- Output of a waterproof micro servo: gear and horn shaft. Keep it light. 30,000 a year.
- Datum: underside of the gear, z up the axis.
- Driver: steel pinion, 8 teeth, module 0.3, shift +0.55, 6.0 away, teeth up to z 2.65; reduction 3.875:1.
- Bearing 6 x 10 x 2.5, z 2.9 to 5.4, fitted from above.
- Stop pin, 1.0 x 6, across the axis at z 6.0, tip 4.2 out.
- O-ring 5.0 x 0.7 at z 7.3, in a fixed 6.1 bore.
- Horn: standard 25-tooth V spline, 5.9 over tips, 5.3 at roots, top at z 11.75; M3 x 6 screw through a 1.5 web.
- Sensor shaft from below: 1.5 diameter for 2.7, then flats 1.2 apart for 1.0. It must turn without play and also supports this part.
- Loads: 0.275 N m; 27.5 N sideways at z 9.8; 40 N down.

The pinion pushes with 58 N at stall. Over 2.65 mm of tooth that is about 180 MPa in bending, so 7075-T6 does it at a third of the weight of brass. The flanks bed in slightly at stall. I turn the part from bar, broach spline and key, hob 31 teeth and anodise it clear.

The spline stays under 6 mm, so the bearing slips over it onto a 6.005 mm journal and rests on a 6.8 mm collar that keeps the gear clear of the outer ring. The O-ring's groove has a 5.05 mm floor, which gives 25 per cent squeeze.

From below, a round socket takes the bending. Two flats beyond it, 0.02 mm tight, turn the sensor.

The M3 thread is 5 mm deep. Its pilot runs into the stop pin's hole, and the pressed-in pin plugs the way for water. That hole is 0.35 mm deeper than the pin needs, so the pin is set by its reach and never by the hole's floor.

The part in CadQuery (millimetres):

```python
"""Output gear."""

import math
import cadquery as cq

play, lead_in = 0.05, 0.15


class Gear:
    def __init__(self, teeth, shift, thin, tip_d, z0, z1):
        self.teeth, self.shift, self.thin = teeth, shift, thin
        self.tip_d, self.z0, self.z1 = tip_d, z0, z1


module = 0.3
pressure_angle, backlash, end_float = 20, 0.02, 0.15
anodise = 0.01  # the output gear's coat: half of it grows out of each flank, so its teeth are cut thinner by it
centre_wheel = Gear(33, -0.6, backlash, 10.14, 14.8, 15.5)
centre_pinion = Gear(9, 0.5, 0, 3.55, centre_wheel.z0, 17.0)
output_wheel = Gear(31, 0, backlash + anodise, 9.9, centre_pinion.z1 + end_float, 19.9)
grip = 0.02
slip = 0.01
pin_grip = 0.015
ring_grip = 0.005  # bearings' inner rings, k5
spline_teeth, spline_d, spline_root_d, spline_land, spline_top = 25, 5.9, 5.3, 0.08, 28.9  # standard 25T horn spline, V serration
spline_face_d, spline_chamfer = 5.25, 0.4
horn_thread, horn_pitch, horn_mouth = 3.0, 0.5, 3.7  # M3 horn screw
horn_depth = 5.0
horn_drill_depth = 5.75
collar_d = 6.8
upper_bore = 6.0
upper_w = 2.5
upper_z = output_wheel.z1 + end_float
lower_bore = 1.5
stop_d, stop_l, stop_z, stop_reach = 1.0, 6, 23.15, 4.2  # ISO 8734; it crosses under the horn thread and plugs its own hole
stop_spare = 0.35  # room behind the stop pin, so that the longest pin of its standard goes in to its reach
gland_d = 5.05
gland_z0 = 24.0
gland_z1 = 24.9
socket_depth = 2.7  # round, and takes the bending
key_flat = 1.2
key_depth = 3.9
key_drill_depth = 4.7


def level(z, base=0.0):
    """The level plane at height z of the servo, for a piece whose origin lies at height base."""
    return cq.Workplane("XY", origin=(0, 0, z - base))


def polar(r, angle):
    return r * math.cos(angle), r * math.sin(angle)


def root_d(gear):
    return module * (gear.teeth - 2.5 + 2 * gear.shift)


def half_tooth(gear, r):
    """Half the angle that a tooth spans at radius r."""
    alpha, pitch_r = math.radians(pressure_angle), module * gear.teeth / 2
    beta = math.acos(min(pitch_r * math.cos(alpha) / r, 1))
    thickness = module * (math.pi / 2 + 2 * gear.shift * math.tan(alpha)) - gear.thin
    return thickness / (2 * pitch_r) + math.tan(alpha) - alpha - math.tan(beta) + beta


def teeth_sketch(gear):
    """Involute teeth, the first one on +x."""
    root, tip, step = root_d(gear) / 2, gear.tip_d / 2, 2 * math.pi / gear.teeth
    start = max(root, module * gear.teeth / 2 * math.cos(math.radians(pressure_angle)))
    flank = [(r, half_tooth(gear, r)) for r in (start, (start + tip) / 2, tip)]
    foot = flank[0][1]
    outline = cq.Workplane("XY").moveTo(*polar(start, -foot))
    for k in range(gear.teeth):
        up, down = ([polar(r, k * step + side * half) for r, half in flank] for side in (-1, 1))
        outline = (
            outline.threePointArc(up[1], up[2])
            .threePointArc(polar(tip, k * step), down[2])
            .threePointArc(down[1], down[0])
            .lineTo(*polar(root, k * step + foot))
            .threePointArc(polar(root, (k + 0.5) * step), polar(root, (k + 1) * step - foot))
            .lineTo(*polar(start, (k + 1) * step - foot))
        )
    return outline.close()


def shaft_profile():
    """Diameter and height of the output shaft, from the top of the spline down to its wheel."""
    journal_top, journal_d = upper_z + upper_w, upper_bore + ring_grip
    return [(spline_face_d, spline_top), (spline_d, spline_top - spline_chamfer), (spline_d, journal_top + play), (journal_d, journal_top - lead_in),
            (journal_d, upper_z), (collar_d, upper_z), (collar_d, output_wheel.z1)]


def spline_gap(k):
    """Corners of the spline's V gap number k, anticlockwise from one crest to the next."""
    step, tip, root = 2 * math.pi / spline_teeth, spline_d / 2, spline_root_d / 2
    crest, floor = (step - spline_land / tip) / 2, spline_land / root / 2
    return [polar(r, (k + 0.5) * step + half) for r, half in ((tip, -crest), (root, -floor), (root, floor), (tip, crest))]


def key_outline():
    """Corners of the double-flat hole for the potentiometer's shaft. Its ends clear the shaft; only the flats grip."""
    r, half = (lower_bore + slip) / 2, (key_flat - grip) / 2
    end = [polar(r, math.asin(half / r) * k / 4) for k in range(-4, 5)]
    return end + [(-x, -y) for x, y in end]


base = output_wheel.z0
gear = (
    cq.Workplane("XZ", origin=(0, 0, -base))
    .polyline([(0, output_wheel.z1), *[(d / 2, z) for d, z in shaft_profile()[::-1]], (0, spline_top)])
    .close()
    .revolve(360, (0, 0, 0), (0, 1, 0))
)

# O-ring groove, in which the serration runs out
gear = gear.cut(level(gland_z0, base).circle(spline_d).circle(gland_d / 2).extrude(gland_z1 - gland_z0))
gear = gear.cut(
    level(gland_z1, base)
    .circle(spline_d)
    .polyline([corner for k in range(spline_teeth) for corner in spline_gap(k)])
    .close()
    .extrude(spline_top - gland_z1)
)
gear = gear.union(teeth_sketch(output_wheel).extrude(output_wheel.z1 - base))

gear = (
    gear.faces(">Z").workplane(origin=(0, 0, 0))
    .cskHole(horn_thread, horn_mouth, 90, horn_depth)
    .faces(">Z").workplane(origin=(0, 0, 0))
    .hole(horn_thread - horn_pitch, horn_drill_depth)
)

# socket of the potentiometer's shaft
gear = (
    gear.faces("<Z").workplane(origin=(0, 0, 0))
    .cskHole(lower_bore + slip, lower_bore + 2 * lead_in, 90, socket_depth)
    .faces("<Z").workplane(origin=(0, 0, 0))
    .hole(key_flat - play, key_drill_depth)
)
gear = gear.cut(level(socket_depth).polyline(key_outline()).close().extrude(key_depth - socket_depth))

gear = gear.cut(
    cq.Workplane("YZ", origin=(stop_reach - stop_l - stop_spare, 0, stop_z - base))
    .circle((stop_d - pin_grip) / 2)
    .extrude(stop_l + stop_spare)
)

result = gear
```
